An oil-catching baffle hangs in the vertical outlet pipe of a diffusion pump. It consists of four plates on an upright 10 mm steel rod, about 2 kg together. Design the piece that carries the rod on the pipe's axis and lets the gas past.

It rests in a recess in the outlet flange, 202 mm across and 4 mm deep from the flange face. Below the recess the bore is 193.2 mm. The site's flange closes down on that face, so nothing may stand above it. Each baffle plate leaves about 103 cm² for the gas, and this piece should not be the tighter place.

It sees vacuum, oil vapour and, now and then, washing solvent. The whole baffle lifts out by hand. The rod stays joined to this piece for good. We need 100 a year.

The load is only 20 N, so the shape is all about leaving room for gas. A flat wheel does it: a rim, three arms and a hub, cut from 3 mm S235 sheet with no bending. It stays bare, since paint has no place in the vacuum.

At 201 mm across it drops into the recess with 0.5 mm a side and rests on 3.9 mm of the 4.4 mm wide ledge. Its top lies 1 mm below the flange face.

Rim and arms are 14 mm wide, and the hub is 28 mm across. That leaves about 198 cm² open, nearly twice what each baffle plate leaves. Each arm carries 6.7 N. From the ledge to the hub's edge is 83 mm, so the arm bends with 6.7 × 83 / (14 × 3² / 6) = 26 MPa, far below yield.

The centre hole is 10.36 mm, which lets the 10 mm rod slip in before it is welded.

CAD program (CadQuery, mm):

```python
"""Baffle spider. Z = 0 is its underside, 4 mm below the flange face."""

import cadquery as cq

FIT_UP = 0.18
SPIDER_D = 201
SPIDER_ARM = 14
BAFFLE_T = 3
STEM_D = 10

arm_length = (SPIDER_D - SPIDER_ARM) / 2

rim = (
    cq.Workplane("XY")
    .circle(SPIDER_D / 2)
    .circle(SPIDER_D / 2 - SPIDER_ARM)
    .extrude(BAFFLE_T)
)
arms = (
    cq.Workplane("XY")
    .polarArray(arm_length / 2, 0, 360, 3)
    .box(arm_length, SPIDER_ARM, BAFFLE_T, centered=(True, True, False))
)
hub = cq.Workplane("XY").circle(SPIDER_ARM).extrude(BAFFLE_T)

spider = (
    rim.union(arms)
    .union(hub)
    .faces(">Z")
    .workplane(origin=(0, 0, 0))
    .hole(2 * (STEM_D / 2 + FIT_UP))
)

result = spider
```
